Please design the top layer of a buoy's round float. Three are needed a year, and there is no money for moulds.

Datum: the float's axis and the seam under your layer. The layer below is 800 mm across, with a 164 mm bore. The deck surface lies 50 mm above the seam. Eight upright sleeves, 20 mm across, pass through on a 305 mm radius, the first on the x axis.

A deck plate, 280 mm along x by 220 mm, lies on top and presses with less than 5 kPa. Under it, loops of cable need free room 105 mm either way along x and 81 mm along y, through the full depth. A 20 mm strap is wrapped round the seam, half of it on your edge.

The layer must displace at least 200 N of sea water when submerged, and must not soak up water if it is scratched.

Closed-cell foam floats without a skin, so a scratch lets no water in. At three a year it is routed from 50 mm plank.

The disc is 800 mm across, flush with the layer below. A well of 220 × 170 mm goes right through, which clears the cable loops by 5 mm and 4 mm a side. The deck plate still lies on a rim 30 mm wide at its ends and 25 mm along its sides. The well's corners have a 10 mm radius, which a router cutter can follow.

Eight 20.4 mm holes leave 0.2 mm round each sleeve for glue. The top outer edge is rounded to 4 mm, so that it doesn't tear when it rubs on a boat's side. The lower edge stays square for the strap.

What remains is about 23 litres: 23 × 1.025 × 9.81 = 231 N of sea water.

The model, in FreeCAD:

```python
"""Deck layer."""

import math

import FreeCAD as App
import Part
from FreeCAD import Vector

FLOAT_D, DECK_EDGE = 800, 4
DECK_T = 50
FLOAT_BORE = 164
WELL_L, WELL_W, WELL_R = 220, 170, 10  # wet room under the deck plate
RODS = 8
ROD_R = 305
SLEEVE_HOLE = 20.4

layer = Part.makeCylinder(FLOAT_D / 2, DECK_T)
top_edge = [
    e for e in layer.Edges
    if isinstance(e.Curve, Part.Circle) and e.BoundBox.ZMin > DECK_T / 2
]
layer = layer.makeFillet(DECK_EDGE, top_edge)

holes = [Part.makeCylinder(FLOAT_BORE / 2, DECK_T)]
for i in range(RODS):
    a = 2 * math.pi * i / RODS
    pos = Vector(ROD_R * math.cos(a), ROD_R * math.sin(a), 0)
    holes.append(Part.makeCylinder(SLEEVE_HOLE / 2, DECK_T, pos))
layer = layer.cut(holes)

well = Part.makeBox(WELL_L, WELL_W, DECK_T, Vector(-WELL_L / 2, -WELL_W / 2, 0))
well = well.makeFillet(WELL_R, [e for e in well.Edges if e.BoundBox.ZLength > DECK_T / 2])
layer = layer.cut(well)

result = layer.removeSplitter()
Part.show(result)
```
